A thin ABS shell covers the front of a steering column and stands on a steel floor. Its lower edge must be held on both sides, with no screw visible on the outside.

Datum: the shell's upright inner face and the top of the floor.

- One M5 screw comes up through the floor, 16 mm inboard of the shell's face. Once the shell is on, no hand or tool reaches inside.
- The shell may not be drilled here.
- The column's base begins 42 mm inboard of the shell.
- A boot may press on the shell with 300 N, about 20 mm above the floor.
- Damp, with some detergent.
- Two per machine, 800 a year.

Since the shell can't be drilled, the bracket is glued to it, and since nobody reaches inside, it brings its own captive nut. That makes a plain angle: one leg for the glue, one for the screw.

It is 3 mm S235, laser-cut and bent once, 40 mm wide. The upright leg is 40 mm high and gives the adhesive a broad face. The foot is 25 mm long, well clear of the column's base.

A 6.4 mm hole takes a self-clinching M5 nut at 16 mm from the shell. That keeps the nut's body 5 mm clear of the bend's curve, where the sheet is flat.

The boot's 300 N at 20 mm bends the corner with 6 N m, or 100 MPa. Zinc plating is enough for damp air.

CAD program (CadQuery, mm):

```python
"""Foot bracket."""

import cadquery as cq

CLINCH = {4: 5.4, 5: 6.4, 6: 8.7}  # holes for self-clinching nuts
SUPPORT_T = 3
FOOT_SCREW = 16

bracket = (
    cq.Workplane("XZ")
    .moveTo(0, 40)
    .lineTo(0, 2 * SUPPORT_T)
    .tangentArcPoint((2 * SUPPORT_T, 0), relative=False)
    .lineTo(FOOT_SCREW + 9, 0)
    .lineTo(FOOT_SCREW + 9, SUPPORT_T)
    .lineTo(2 * SUPPORT_T, SUPPORT_T)
    .tangentArcPoint((SUPPORT_T, 2 * SUPPORT_T), relative=False)
    .lineTo(SUPPORT_T, 40)
    .close()
    .extrude(20, both=True)
)
bracket = bracket.cut(
    cq.Workplane("XY").center(FOOT_SCREW, 0).circle(CLINCH[5] / 2).extrude(SUPPORT_T)
)

result = bracket
```
